- Closes the vacuum chamber of a label pad from above and carries the pad on its holder.
- Datum: the pad's centre. The pad is 49 x 60 mm (x, y). Its open chamber is 40 x 42 mm, and its M3 threads are at x ±19.5, y ±25.5.
- Holder above: rests on the plate from x -5 to 8 over the full length, with M3 threads at x 5, y ±25.5 that open downward.
- A 4 mm hose must reach the chamber through an M5 elbow with a body 8.6 mm wide.
- A slide body hangs 5 mm above the plate, up to y 13. It covers x below -16, and x below -6 after the pad's 10 mm shift.
- The pad presses with 90 N. Inside there is 0.6 bar of vacuum, or up to 4.5 bar in a blow pulse if the holes are blocked.
- Light weight matters, as the plate moves with every label.

A flat plate with a faced underside seals metal to metal, so no gasket is needed. I mill it from aluminium 6061-T6, to the pad's outline and 4 mm thick.

The blocked blow pulse is the worst load: 40 x 42 mm x 0.45 MPa = 756 N. Taken as a beam of 51 mm between the screw rows, loaded over the chamber's 42 mm, the plate sees about 43 MPa.

All screws stand outside the chamber, so none can leak. Four are countersunk from above and hold the pad. Two are countersunk from below and hold the plate to its holder, with their heads flush in the sealing face. About 1 mm of land remains between those heads and the chamber.

The M5 port is at x -11, y 18.5. There it opens into the chamber, and the elbow clears both the holder and the slide body that passes over the plate.

CAD program (build123d, mm):

```python
"""Pad top plate.

The coordinates below run from the whole unit's datum, where the pad's centre is at x 67, y -62.
The result has the plate's lower corner as origin, so there the pad's centre is at x 24.5, y 30.
"""

import math
from typing import NamedTuple
from build123d import *

X, Y, Z = Vector(1, 0, 0), Vector(0, 1, 0), Vector(0, 0, 1)
PITCH = {2: 0.4, 3: 0.5, 4: 0.7, 5: 0.8, 6: 1, 9.73: 0.907, 16: 1.5}
TAP_DRILL = {2: 1.6, 3: 2.5, 4: 3.3, 5: 4.2, 6: 5, 9.73: 8.8, 16: 14.5}
CLEARANCE = {2: 2.4, 3: 3.4, 4: 4.5, 5: 5.5}
COUNTERBORE = {3: 6, 4: 8, 5: 10}
CONE_HEAD = {3: 6.72, 4: 8.96}


class Block(NamedTuple):
    """The room that a piece or a feature takes, from the unit's datum."""

    x0: float
    x1: float
    y0: float
    y1: float
    z0: float
    z1: float

    @property
    def corner(self):
        return Vector(self.x0, self.y0, self.z0)

    @property
    def size(self):
        return Vector(self.x1, self.y1, self.z1) - self.corner


class Bore(NamedTuple):
    """A hole that starts at a face and runs along way."""

    at: Vector
    way: Vector
    d: float
    depth: float
    through: bool = False
    thread: float = 0
    pitch: float = 0
    thread_depth: float = 0
    counterbore: float = 0
    sink: float = 0
    countersink: float = 0
    reamed: bool = False


def drilled(d, way, spots, depth, through=False, **more):
    return [Bore(Vector(spot), way, d, depth, through, **more) for spot in spots]


def tapped(size, way, spots, thread_depth, depth=0, through=False):
    depth = depth or thread_depth + math.ceil(4 * PITCH[size]) / 2
    return drilled(TAP_DRILL[size], way, spots, depth, through, thread=size, pitch=PITCH[size], thread_depth=thread_depth)


class Fixing(NamedTuple):
    """A set of like screws: where their heads seat and which way they point."""

    standard: str
    size: int
    length: int
    way: Vector
    seats: list

    def on(self, face):
        """Where the screws cross a face, given by its coordinate along their axis."""
        sign = sum(self.way)
        return [Vector(seat) + self.way * (sign * face - self.way.dot(Vector(seat))) for seat in self.seats]

    def past(self, face):
        """How far a face lies beyond the seat."""
        return sum(self.way) * face - self.way.dot(Vector(self.seats[0]))

    def clearance(self, near, far):
        head = {}
        if self.past(near) < -0.01:
            head = dict(counterbore=COUNTERBORE[self.size], sink=-self.past(near))
        elif self.standard == "ISO10642" and self.past(near) < 0.01:
            head = dict(countersink=CONE_HEAD[self.size])
        return drilled(CLEARANCE[self.size], self.way, self.on(near), abs(far - near), True, **head)

    def threads(self, near, far=None):
        if far is not None:
            return tapped(self.size, self.way, self.on(near), abs(far - near), abs(far - near), True)
        return tapped(self.size, self.way, self.on(near), math.ceil(2 * (self.length - self.past(near) + 1.5 * PITCH[self.size])) / 2)


SHIFT = 10
RAIL = Block(42.5, 51, -76, -52, 102, 452)
CARRIER = Block(RAIL.x1, 77, -98, -39, RAIL.z0, 144.5)
CARRIER_FRONT_X = 56
FOOT = Block(27, CARRIER_FRONT_X, -106, -51, 93, CARRIER.z0)
SLIDE = Block(8.5, 51, -97, -49, 78.5, FOOT.z0)
SLIDE_END = Block(SLIDE.x1 + SHIFT + 1, 69, -90, -54, 75, 84)
PAD = Block(42.5, 91.5, -92, -32, 65, 69.5)
PAD_CORNER = 1.5
LID = PAD._replace(z0=PAD.z1, z1=PAD.z1 + 4)  # pad top plate
HANGER = Block(SLIDE_END.x1, 75, PAD.y0, PAD.y1, LID.z1, 91)  # pad holder
PAD_PORT_AT = Vector(56, -43.5, LID.z1)
PAD_LANDS = (PAD.y0 + 4.5, PAD.y1 - 4.5)  # all screws stand outside the vacuum chamber
LID_FIX = Fixing("ISO10642", 3, 10, Z, [((HANGER.x0 + HANGER.x1) / 2, y, LID.z0) for y in PAD_LANDS])
PAD_FIX = Fixing("ISO10642", 3, 8, -Z, [(x, y, LID.z1) for x in (PAD.x0 + 5, PAD.x1 - 5) for y in PAD_LANDS])
SKETCH_PLANES = {"x": Plane.YZ.offset, "y": lambda y: Plane.XZ.offset(-y), "z": Plane.XY.offset}
UP = (Align.CENTER, Align.CENTER, Align.MIN)


def outline(corners):
    """A face through corners (u, v) or (u, v, radius)."""
    with BuildSketch(mode=Mode.PRIVATE) as sketch:
        with BuildLine():
            Polyline([corner[:2] for corner in corners], close=True)
        make_face()
        for u, v, radius in (corner for corner in corners if len(corner) == 3 and corner[2]):
            fillet(sketch.vertices().sort_by_distance((u, v, 0))[0], radius)
    return sketch.sketch


def rectangle(u0, u1, v0, v1, radius=0):
    return [(u0, v0, radius), (u1, v0, radius), (u1, v1, radius), (u0, v1, radius)]


def prism(axis, start, end, shape, mode=Mode.ADD):
    """Extrudes an outline, or a sketch, in the two other coordinates from start to end along the axis."""
    face = outline(shape) if isinstance(shape, list) else shape
    extrude(SKETCH_PLANES[axis](start) * face, amount=end - start, dir={"x": X, "y": Y, "z": Z}[axis], mode=mode)


def facing(at, way, toward=None):
    """The place whose z points along way, and whose x points toward."""
    return Plane(origin=at, x_dir=toward, z_dir=way).location


def rod(at, way, d, long, mode=Mode.ADD):
    with Locations(facing(at, way)):
        Cylinder(d / 2, long, align=UP, mode=mode)


def drill(bores):
    for bore in bores:
        rod(bore.at, bore.way, bore.d, bore.depth, Mode.SUBTRACT)
        if bore.thread:
            rod(bore.at, bore.way, bore.thread, bore.thread_depth, Mode.SUBTRACT)
        if bore.counterbore:
            rod(bore.at, bore.way, bore.counterbore, bore.sink, Mode.SUBTRACT)
        if bore.countersink:
            with Locations(facing(bore.at, bore.way)):
                Cone(bore.countersink / 2, bore.d / 2, (bore.countersink - bore.d) / 2, align=UP, mode=Mode.SUBTRACT)


def from_corner(part, room):
    """The piece with the corner of its room as origin."""
    with BuildPart() as piece:
        with Locations(-room.corner):
            add(part)
    return piece.part


PAD_OUTLINE = rectangle(PAD.x0, PAD.x1, PAD.y0, PAD.y1, PAD_CORNER)
LID_HOLES = [*LID_FIX.clearance(LID.z0, LID.z1), *PAD_FIX.clearance(LID.z1, LID.z0), *tapped(5, -Z, [PAD_PORT_AT], LID.size.Z, LID.size.Z, True)]

with BuildPart() as lid:
    prism("z", LID.z0, LID.z1, PAD_OUTLINE)
    drill(LID_HOLES)

result = from_corner(lid.part, LID)
```
